- Joins a small acetal belt pulley to the shaft of a 3 V motor.
- Datum: the motor's face, outward plus.
- Shaft: 2 mm across up to 1.2 mm, then 1.5 mm across up to its tip at 5.6 mm.
- The motor's bush stands 0.3 mm proud of the face and must not be touched.
- Pulley: bore 4.0 mm, 2.2 mm wide, with its inner face at 1.2 mm.
- Torque: up to 2 mN·m, at each start.
- The motor's bearings can't take a hard press, and no glue may reach them.
- Quantity: 50 a year.

Acetal takes glue badly, and pressing a pulley onto the shaft would load the motor's bearings. A brass bush solves both. It is pressed into the pulley on the bench, then slid onto the shaft and bonded.

The outside is 4.08 mm, knurled where the pulley sits, so it grips the 4.0 mm bore. The bore is 1.55 mm, which slides over the 1.5 mm tip but stops on the shaft's 2 mm step. That fixes the pulley's place and keeps the bush 0.9 mm clear of the motor's own. Glue goes in from the tip, away from the bearing.

At 2.5 mm long it stands 0.3 mm out of the pulley. The bond area is about 11.8 mm², so stall torque shears it with 2.7 N / 11.8 mm² = 0.2 MPa. Chamfers of 0.2 mm at both ends start the press.

It is turned from free-cutting brass C360.

The model, in OpenSCAD:

```openscad
// Sheave hub. Its inner end is at z = 0, which lies 1.2 mm out from the motor's face; z runs outward.

$fn = 96;

GLUE_PLAY = 0.05;
MOTOR_TIP_D = 1.5;
SHEAVE_BORE = 4;
SHEAVE_HUB_D = SHEAVE_BORE + 0.08;  // knurled under the sheave
SHEAVE_HUB_L = 2.5;
SHEAVE_HUB_BORE = MOTOR_TIP_D + GLUE_PLAY;  // seated dry, then bonded from the shaft's tip
LEAD_IN = 0.2;

module ring(outside, bore, length, edge) {
    rotate_extrude()
        polygon([
            [bore / 2, 0],
            [outside / 2 - edge, 0],
            [outside / 2, edge],
            [outside / 2, length - edge],
            [outside / 2 - edge, length],
            [bore / 2, length]
        ]);
}

ring(SHEAVE_HUB_D, SHEAVE_HUB_BORE, SHEAVE_HUB_L, LEAD_IN);
```
